Each leg of a height-adjustable instrument stand ends in this sliding joint. Heights are from its lower end, which is welded to a 25 mm leg tube. A 20 mm upright slides through it over 80 mm and is locked by an M6 wing screw in a 12 mm threaded boss on its side. A 22 mm cross tube is welded to it at 27 mm, at right angles to that screw. Opposite the screw the upright has a 6 mm slot, whose lower edge is at 7.5 mm when it is fully raised; the lift must end there. A 29 mm collar on the upright rests on top and can bring 500 N. All parts are steel, and 1,200 are needed a year.

A turned ring of mild steel, 31 mm outside and 50 mm long, welds to the leg, the cross tube and the boss. The length is two and a half times the upright's diameter, which limits tilting before the screw is tight.

The bore is 20.8 mm. The 0.8 mm of play leaves room for powder coat on both surfaces. The wall is 5.1 mm, thick enough to weld to without closing the bore much and to hold a thread.

A 6.6 mm hole at 36 mm lets the wing screw through from its boss. Opposite, at 10 mm, an M5 thread takes a screw that stands in the upright's slot and meets its lower edge at full lift. The top face carries the collar: 500 N over about 275 mm² is 1.8 MPa. These holes are drilled before welding, in one setting, so they stay in line. The boss is then centred over the 6.6 mm hole and welded on; drilled later, that hole would cost the boss its M6 thread.

CAD program (CadQuery, mm):

```python
"""Leg head."""

import cadquery as cq

HEAD_L = 50
FITTING_D = 31
PLAY = 0.8
UPRIGHT_D = 20
STOP_SCREW = 10
HEAD_SCREW = 36

bore = UPRIGHT_D + PLAY
edge = 0.5

clamp_hole = (
    cq.Workplane("YZ", origin=(FITTING_D / 2, 0, HEAD_SCREW))
    .circle(6.6 / 2)
    .extrude(-8)
)
tapped = (
    cq.Workplane("YZ", origin=(-FITTING_D / 2, 0, STOP_SCREW))
    .circle(5 / 2)
    .extrude(8)
)

result = (
    cq.Workplane("XY")
    .circle(FITTING_D / 2)
    .extrude(HEAD_L)
    .faces("|Z")
    .edges()
    .chamfer(edge)
    .faces(">Z")
    .workplane(origin=(0, 0, HEAD_L))
    .hole(bore)
    .cut(clamp_hole)
    .cut(tapped)
)
```
